In a robot's base, a cable clip has to hang below the iron deck so that the harness can bend freely above it.

- The clip's tab must sit 34 mm below a machined spot in the deck's underside. The tab is 2 mm thick and 15 mm wide, with a 6.6 mm hole.
- The spot is 18 mm across and has an M6 thread, 12 mm deep, in its middle.
- One M6 screw passes through tab and part into the deck, with about 9 kN of preload.
- As the robot turns, the harness pulls sideways on the clip with up to 100 N. The harness's middle lies 55 mm below the spot.
- The part must not work loose or settle.
- Yearly need: 200.

The whole job is to keep a distance under a tightened screw, so a plain sleeve is enough. It is 34 mm long with a 6.6 mm bore and 12 mm outside.

That leaves a 2.7 mm wall and 79 mm² of steel. The preload of 9 kN puts 114 MPa on it, which free-cutting steel bears without settling; a plastic sleeve would creep and lose the preload.

The sideways pull makes 100 N × 55 mm = 5.5 N·m at the deck. The preloaded end face opens only at about 18 N·m, so the joint stays shut.

At 12 mm the sleeve also sits well inside the 18 mm spot and the 15 mm tab. It is turned and parted off from bar in 11SMnPb30, with both ends square, and then zinc-plated against rust.

The part in CadQuery (millimetres):

```python
"""Spacer."""

import cadquery as cq

CLEAR = {3: 3.4, 4: 4.5, 5: 5.5, 6: 6.6, 8: 9, 10: 11, 12: 13.5, 16: 17.5}


def make_ring(inner, outer, height):
    return cq.Workplane("XY").circle(outer / 2).circle(inner / 2).extrude(height)


SPACER = (CLEAR[6], 12, 34)  # under the base's deck, for the harness band

result = make_ring(*SPACER)
```
